- Lines a battery cover and holds 19 cells down by the screws on their posts.
- Datum: x = y = 0 at the can's centre, z = 0 on the cover's underside.
- A gasket leaves an opening of 179 x 234 mm.
- Each cell weighs 1 kg and has posts 24 mm either side of its centre.
- Posts along x: cells at x = -55.5, y = -81.75, -55.25, -28.75, -2.25, 24.25, 55.25, 81.75, 108.25; at x = 28, y = -81.75, -55.25.
- Posts along y: cells at x = 1.25, 27.75, 54.25, 80.75, with y = 82 and -1; at x = 81.25, y = -81.
- Screw heads end at z = -20.5, but at -19.8 at (-31.5, -81.75), (-31.5, -2.25), (-31.5, 24.25), (27.75, 23), (54.25, 23), (4, -81.75).
- Vent caps reach z = -9.8. Two live links, 2.5 mm thick, stand on edge up to z = -3.3: at x = 14.5, y = -34.5 to 32.5, and at x = 41, y = 48.5 to 115.5.
- The latches press the cover down with 524 N in all.
- Live metal, caustic mist, -40 to +70 °C.
- 2,000 a year.

Thirty-eight screw heads can't all be met by a rigid piece, so I make one rubber moulding: a mat with a foot over every post. Insulating EPDM of 60 Shore A withstands caustic mist and cold, and keeps live metal off the cover.

The mat is 178 x 233 mm, 0.5 mm clear of the gasket all round, and 1.5 mm thick, which leaves 1.8 mm above the two links on edge. It is bonded to the cover.

The feet are 1.2 mm longer than the room above the heads; six are shorter, for the higher heads. The latches limit their stiffness. I estimate 10 N/mm a foot, which makes 12 N each and 456 N in all, below the latches' 524 N. To keep the feet soft, each 14 mm foot has an 8 mm core, 16 mm deep from the back.

A cell is then held with at most 24 N, less where the cover bulges, against its weight of 10 N. It will lift a little at 3 g, which is to be tested. The feet taper by 3 degrees, to leave the compression mould.

The part in FreeCAD (millimetres):

```python
"""Spacer. Here z = 0 is the mat's lower face, 1.5 mm below the cover's underside."""

import math

import FreeCAD as App
import Part
from FreeCAD import Vector

CAN_W, CAN_L = 195, 250
WALL = 1
IN_X, IN_Y = CAN_W / 2 - WALL, CAN_L / 2 - WALL
COVER_T = 1.2
COVER_TOP = 219
COVER_R = 3
GASKET_W = 8
SPACER_T, FOOT_D, FOOT_CORE, FOOT_DEEP, FOOT_SQUEEZE = 1.5, 14, 8, 16, 1.2  # 10 N/mm a foot
DRAFT = 1
CELL_L = 80
CELL_T = 26.5
CELL_H = 180
POST_PITCH = 48
POST_H = 8
LINER = 1
LINER_GAP = 0.5
SHIM_T = 0.5
LINK_T = 2.5
BUTTON_H = 3.3
HEX_H = 4
WASHER_T = 1.5
CELL_Z = WALL + LINER
LINK_Z = CELL_Z + CELL_H + POST_H
LINED = WALL / 2 + LINER  # from a divider's middle to the face of its liner
LEFT_X = -IN_X + LINER + CELL_L / 2
DIVIDER_X = LEFT_X + CELL_L / 2 + SHIM_T + LINED
RIGHT_X = [DIVIDER_X + LINED + CELL_T * (i + 0.5) for i in range(4)]
FRONT_X = DIVIDER_X + LINED + CELL_L / 2
CORNER_X = FRONT_X + (CELL_L + CELL_T) / 2
REAR_Y = IN_Y - LINER - 2 * SHIM_T - CELL_L / 2
CROSS_Y = REAR_Y - CELL_L / 2 - LINED
MIDDLE_Y = CROSS_Y - LINED - CELL_L / 2
CORNER_Y = MIDDLE_Y - CELL_L
FRONT_Y = [MIDDLE_Y - CELL_L / 2 - 2 * SHIM_T - CELL_T * (i + 0.5) for i in range(2)]
LEFT_Y = [FRONT_Y[1] + CELL_T * i for i in range(5)] + [CROSS_Y + LINED + CELL_T * (i + 0.5) for i in range(3)]
CELLS = ([(LEFT_X, y, 0 if i % 2 else 180) for i, y in enumerate(LEFT_Y)]
         + [(x, REAR_Y, way) for x, way in zip(RIGHT_X, (270, 90, 90, 270))]
         + [(x, MIDDLE_Y, way) for x, way in zip(RIGHT_X[::-1], (270, 90, 270, 270))]
         + [(FRONT_X, FRONT_Y[0], 0), (CORNER_X, CORNER_Y, 270), (FRONT_X, FRONT_Y[1], 180)])
POSTS = [(x + end * POST_PITCH / 2 * math.cos(math.radians(way)), y + end * POST_PITCH / 2 * math.sin(math.radians(way)))
         for x, y, way in CELLS for end in (-1, 1)]
HEX_SPANS = [0, 4, 14, 19]  # the links that a shop may take off

under = COVER_TOP - COVER_T - SPACER_T - LINK_Z - LINK_T - WASHER_T  # the room above the washers
width = CAN_W - 2 * (GASKET_W + LINER_GAP)
length = CAN_L - 2 * (GASKET_W + LINER_GAP)
part = Part.makeBox(width, length, SPACER_T, Vector(-width / 2, -length / 2, 0))
part = part.makeFillet(COVER_R, [e for e in part.Edges if e.BoundBox.ZLength > SPACER_T / 2])

feet = []
for n, (x, y) in enumerate(POSTS, 1):
    head = HEX_H if n // 2 in HEX_SPANS else BUTTON_H
    height = under + FOOT_SQUEEZE - head
    tip_r = FOOT_D / 2 - height * math.tan(math.radians(3 * DRAFT))
    feet.append(Part.makeCone(FOOT_D / 2, tip_r, height, Vector(x, y, 0), Vector(0, 0, -1)))
part = part.multiFuse(feet)

cores = [Part.makeCylinder(FOOT_CORE / 2, FOOT_DEEP, Vector(x, y, SPACER_T - FOOT_DEEP)) for x, y in POSTS]
part = part.cut(Part.makeCompound(cores))

result = part.removeSplitter()
Part.show(result)
```
